Please design the plate that a small robot arm stands on; we need 100 a year, for dry laboratories.

Datum: the arm's turning axis, x to the rear.
- The arm's base flange, 155 mm square and 10 thick, is held from above by M6 bolts at x ±65, y ±65.
- Four rubber feet, Ø20 × 15, take M4 screws from below at x −214 and +68, y ±141.
- For work with the arm turned more than 45° to either side (120° without a load), M6 bolts come up through the bench at x ±45, y ±35. The flange leaves 1.5 mm free above them.

Arm and load weigh about 12 kg and tip the base with up to 35 N m. The arm is also used unbolted, so the plate should add at least 5 kg low down. Sensors stand on its front half, in plain view.

The plate has to be heavy, flat and presentable. Stainless 304, 8 mm thick and 310 mm square, weighs 31 × 31 × 0.8 cm × 7.9 g/cm³ = 6.1 kg. The same plate in aluminium would weigh 2.1 kg and miss the 5 kg.

The square is centred on the feet, 73 mm ahead of the turning axis. It runs 14 mm past the foot centres, so 4 mm of plate shows beyond the rubber. Turned fully sideways with its load, the unbolted arm would topple: arm, load and plate resist with 18.1 kg × 9.81 m/s² × 0.141 m = 25 N m, against 35 N m. Beyond the brief's 45° the plate must therefore be bolted to the bench.

The outline, with 5 mm corners, is cut by laser. The holes are then drilled and tapped in a jig. All threads go right through, because the flange bolts enter from above and the foot screws and bench bolts from below. An M6 thread gets 8 mm of steel; the flange bolts use 6.4 mm of it, just over one diameter. Tipping loads each flange bolt with only 35 N m / (2 × 0.13 m) = 135 N.

The part in build123d (millimetres):

```python
"""Bench plate."""

import math
from build123d import *

PITCH = {2: 0.4, 2.5: 0.45, 3: 0.5, 4: 0.7, 5: 0.8, 6: 1}


def grid(us, vs):
    return [(u, v) for u in us for v in vs]


def both(size):
    return -size, size


FOOT_HEIGHT, BENCH_TOP = 15, 23
BENCH, BENCH_CENTRE, BENCH_CORNER = 310, -73, 5
FEET = grid((BENCH_CENTRE - 141, BENCH_CENTRE + 141), both(141))
FLANGE_BOLTS = grid(both(65), both(65))
ANCHORS = grid(both(45), both(35))  # M6 under the flange, for bolts and 15 mm sleeves up through the bench
CUT = Mode.SUBTRACT


def outline(corners):
    """A face from corners (u, v), or (u, v, radius) where they are rounded."""
    with BuildSketch() as sketch:
        Polygon(*[c[:2] for c in corners], align=None)
        for u, v, radius in (c for c in corners if len(c) > 2 and c[2]):
            fillet(sketch.vertices().sort_by_distance((u, v, 0))[0], radius)
    return sketch.face()


def rectangle(u0, u1, v0, v1, radius=0):
    return outline([(u0, v0, radius), (u1, v0, radius), (u1, v1, radius), (u0, v1, radius)])


def chamfered(corners):
    """The corners of a turned outline, with its chamfers drawn out."""
    points = []
    for before, corner, after in zip(corners[-1:] + corners[:-1], corners, corners[1:] + corners[:1]):
        here = Vector(corner[:2])
        points += [tuple(here + (Vector(other[:2]) - here).normalized() * corner[2])[:2] for other in (before, after)] if len(corner) > 2 else [corner]
    return points


def prism(face, start, end, axis="Z", mode=Mode.ADD):
    """Extrudes a face along an axis; u and v are the other two axes in the order x, y, z."""
    low = min(start, end)
    plane = {"X": Plane.YZ.offset(low), "Y": Plane.XZ.offset(-low), "Z": Plane.XY.offset(low)}[axis]
    return extrude(plane * face, abs(end - start), dir=[float(axis == a) for a in "XYZ"], mode=mode)


def turned(corners, mode=Mode.ADD):
    return revolve(Plane.XZ * outline(chamfered(corners)), Axis.Z, mode=mode)


def spots(way, level, points):
    """Places on a face that looks along way ("+Z", "-X"), with their z out of the face."""
    k = "XYZ".index(way[1])
    return [Location(Plane((*p[:k], level, *p[k:]), z_dir=[float(way[0] + "1") * (i == k) for i in range(3)])) for p in points]


def holes(places, steps, above=0):
    """Cuts a stepped hole at each place; steps are (diameter, depth)."""
    corners = [(0, above), *([(steps[0][0] / 2, above)] if above else []), *[(d / 2, -depth) for d, depth in steps]]
    tool = turned(corners + ([(0, corners[-1][1])] if corners[-1][0] else []), Mode.PRIVATE)
    with Locations(*places):
        add(tool, mode=CUT)


def drill_point(d, depth):
    return [(d, depth), (0, depth + d / 2 * math.tan(math.radians(20)))]


def tapped(places, d, depth, blind=True):
    core = d - PITCH[d]
    holes(places, [(d, 0), (d, depth), *([(core, depth), *drill_point(core, depth + 2 * PITCH[d])] if blind else [])])


with BuildPart() as plate:
    prism(rectangle(BENCH_CENTRE - BENCH / 2, BENCH_CENTRE + BENCH / 2, *both(BENCH / 2), BENCH_CORNER), FOOT_HEIGHT, BENCH_TOP)
    tapped(spots("+Z", BENCH_TOP, FEET), 4, BENCH_TOP - FOOT_HEIGHT, blind=False)
    tapped(spots("+Z", BENCH_TOP, FLANGE_BOLTS + ANCHORS), 6, BENCH_TOP - FOOT_HEIGHT, blind=False)

result = plate.part
```
